This sleeve surrounds the lower half of a pipette and pushes the used tip off its cone. Users pull it off by hand to wash it and autoclave it at 121 °C.

Heights from the housing's lower rim, z = 0, where the housing is Ø25. The tip's collar, Ø8.5 outside and Ø7.4 inside, has its top at z = -101.5. The cylinder inside is Ø7.7 at z = -97.5, Ø8.4 at -57, Ø13.2 at -53 and Ø14.5 at the top.

Two steel rods, Ø2, come down at x = ±7, y = -6.8 and end at z = -11. Each has a groove, Ø1.6, from z = -2.1 to -1.15. They push the sleeve down 5 mm with up to 20 N each and lift it back.

The pipette must enter tubes of 14 mm bore, so the sleeve should stay slim up to about z = -65. We make 50,000 pipettes a year, with one sleeve each.

A full ring pushes the tip off straight. The lower end has a 7.9 mm bore, so it overlaps the collar by 0.3 mm all round and still clears the cone. It stops 1.9 mm above the tip, which leaves the tip free to seat.

The outside is Ø9.4 at the end and Ø11 some 38 mm up, then flares to Ø25 to meet the housing. PP stands the autoclave and flexes well. The sleeve is moulded on a long core, so the inside tapers all the way up to the fingers; walls grow from 0.75 to 1.3 mm.

Each rod stands in a blind socket whose floor takes the 20 N. Beside it a finger, 5.2 mm long and 1 mm thick, hooks into the groove. Its sloped underside lets it ride out when pulled. In the mould this hook is a 0.24 mm undercut, and a core in one piece would shut the finger in on both sides and tear the hook. So the steel on the rod's side of each finger, with the socket's pin, must be a separate insert that stays until the main core is out; then the finger can bend inward and let it go. Bending each finger 0.2 mm takes about 4 N, which I estimate gives 17 N to pull the sleeve off, about twice the most the return springs can pull.

CAD program (CadQuery, mm):

```python
"""Ejector sleeve. The solid's z = 0 is its lower end, 99.6 mm below the housing's lower rim; EJECTOR_Z, CATCH_Z and SHROUD_Z count from that rim."""

import math

import cadquery as cq

SHOULDER = 89.5
ROWS = [(0, 12.5, 0, -12.5, 12.5, 0), (15, 12.7, -0.3, -14.7, 13.6, 15), (32, 12.6, -1.8, -17.2, 14.4, 32),
        (48, 12.3, -3.3, -18.8, 14.7, 48), (62, 12.2, -3.8, -19.5, 14.7, 62), (76, 12.3, -2.9, -19.7, 15, 74),
        (SHOULDER, 12.3, -0.2, -19.7, 16.8, 84)]
EJECTOR_D = 2
EJECTOR_Z = -11
RODS = [(-7, -6.8), (7, -6.8)]
SHROUD_Z, SHROUD_L = -99.6, 99
CATCH_Z = -2.1
CATCH_D = 1.6
FINGER_L = 5.2
FINGER_W = 3.4
FINGER_T = 1


def pins(places, radius, start, end):
    """Upright round pins, or holes, from one height to another."""
    return cq.Workplane("XY", origin=(0, 0, start)).pushPoints(places).circle(radius).extrude(end - start)


top, socket, catch, r = SHROUD_L, EJECTOR_Z - SHROUD_Z, CATCH_Z - SHROUD_Z, EJECTOR_D / 2 + 0.04

# a rod's socket and finger; -X looks toward the pipette's axis
height = top - FINGER_L - 44
draft = height * math.tan(math.radians(0.5))
finger = (
    cq.Workplane("XZ")
    .polyline([(-r - FINGER_T, top - FINGER_L), (-r, top - FINGER_L), (-r, catch), (-CATCH_D / 2, catch + 0.2),
               (-CATCH_D / 2, catch + 0.4), (-r - 0.2, top), (0.05 - r - FINGER_T, top)])
    .close()
    .extrude(FINGER_W / 2, both=True)
)
column = (
    cq.Workplane("XY", origin=(0, 0, 44))
    .rect(2 * (r + FINGER_T + draft), FINGER_W + 2 * draft)
    .workplane(offset=height)
    .rect(2 * (r + FINGER_T), FINGER_W)
    .loft(ruled=True)
    .union(finger)
)

inside = (
    cq.Sketch()
    .polygon([(0, 0), (3.95, 0), (4.35, 40.5), (9.3, 47), (11.2, top), (0, top), (0, 0)])
    .vertices(cq.selectors.BoxSelector((4, 40, -1), (10, 48, 1)))
    .fillet(5)
)
room = cq.Workplane("XZ").placeSketch(inside).revolve(360, (0, 0, 0), (0, 1, 0))
for x, y in RODS:
    place = cq.Plane(origin=(x, y, 0), xDir=(x, y, 0), normal=(0, 0, 1))
    room = room.cut(cq.Workplane(obj=column.val().moved(cq.Location(place))))

outside = (
    cq.Sketch()
    .polygon([(0, 0), (4.7, 0), (5.5, 40.5), (10.6, 46.5), (ROWS[0][1], top), (0, top), (0, 0)])
    .vertices(cq.selectors.BoxSelector((5, 40, -1), (11, 48, 1)))
    .fillet(6)
    .reset()
    .vertices(">X")
    .fillet(0.4)
)
sleeve = (
    cq.Workplane("XZ")
    .placeSketch(outside)
    .revolve(360, (0, 0, 0), (0, 1, 0))
    .cut(room)
    .cut(pins(RODS, r - 0.01, socket, top - FINGER_L))
)

result = sleeve
```
